A spring balancer on a robot arm pulls through a hard-chromed rod, 49.94 mm across. Please design the plain bearing that guides it. One sits in each end of a steel guide tube 246 mm long, in a seat 58.00 mm across and 40 mm deep, so we need 800 a year.

The rod slides up to 123 mm at no more than 0.3 m/s, back and forth all day. The balancer's own weight puts up to about 1 kN across one bearing.

Grease comes from a single nipple at the tube's front end, outside the front bearing, and has to reach the rear one too. A wiper keeps most of the dirt out. The rod should have no more than 0.1 mm of play once everything is fitted.

1 kN on 50 × 40 mm is only 0.5 MPa, so wear and fit decide, not strength. Phosphor bronze runs well on hard chrome with grease. It is turned from hollow bar, which leaves little to cut away for a wall of 4 mm.

The outside is 58.06 mm for a press fit in the 58.00 mm seat, with a taper over the last 2 mm to start it straight. Pressing closes the bore, so it is made 50.08 mm and ends near 50.03 mm. That leaves 0.09 mm of play on the rod.

One groove, 4 mm wide and about 1 mm deep, is broached along the whole bore. Being open at both ends, it lets grease pass the front bush and travel down the tube to the rear one. A lead-in at each end of the bore keeps the edges from scraping the rod.

The model, in build123d:

```python
"""Guide bush."""

import math
from build123d import *

X, Y, Z = Vector(1, 0, 0), Vector(0, 1, 0), Vector(0, 0, 1)
LEAD = 0.8
BUSH_SEAT = (58, 40)
GUIDE_BUSH = [(25.8, 0), (29.03, 0), (29.03, BUSH_SEAT[1] - 2), (28.2, BUSH_SEAT[1]), (25.8, BUSH_SEAT[1]), (25.04, BUSH_SEAT[1] - LEAD), (25.04, LEAD)]
GREASE_GROOVE = (4, 26)  # along the bush, so that the nipple at the tube's front end feeds both bushes: wide, out to


def toward(axis, angle):
    """A unit vector square to axis: from x toward y about Z, from x toward z about Y, from y toward z about X."""
    u, v = (Y, Z) if axis.X else (X, Z) if axis.Y else (X, Y)
    return u * math.cos(math.radians(angle)) + v * math.sin(math.radians(angle))


def sketch(plane, corners):
    """A polygon on a plane, with its corners rounded."""
    with BuildSketch(plane) as outline:
        with BuildLine():
            Polyline([c[:2] for c in corners], close=True)
        make_face()
        for u, v, radius in (c for c in corners if len(c) > 2):
            fillet(outline.vertices().sort_by_distance((u, v, 0))[0], radius)
    return outline.sketch


def across(axis, height):
    """The sketch plane square to an axis: (x, y) for Z, (x, z) for Y, (y, z) for X."""
    return Plane(axis * height, x_dir=toward(axis, 0), z_dir=-Y if axis.Y else axis)


def box(u0, u1, v0, v1, radius=0):
    return [(u, v, radius)[:3 if radius else 2] for u, v in ((u0, v0), (u1, v0), (u1, v1), (u0, v1))]


def pad(corners, axis, start, end, mode=Mode.ADD):
    """Extrudes an outline along an axis."""
    return extrude(sketch(across(axis, start), corners), amount=end - start, dir=axis, mode=mode)


def turn(corners, axis=Z, origin=(0, 0, 0), mode=Mode.ADD):
    """Revolves an outline of (radius, height) about an axis."""
    side = toward(axis, 250)
    return revolve(sketch(Plane(origin, x_dir=side, z_dir=side.cross(axis)), corners), Axis(origin, axis), mode=mode)


wide, out = GREASE_GROOVE
with BuildPart() as bush:
    turn(GUIDE_BUSH)
    pad(box(0, out, -wide / 2, wide / 2), Z, 0, BUSH_SEAT[1], Mode.SUBTRACT)

result = bush.part
```
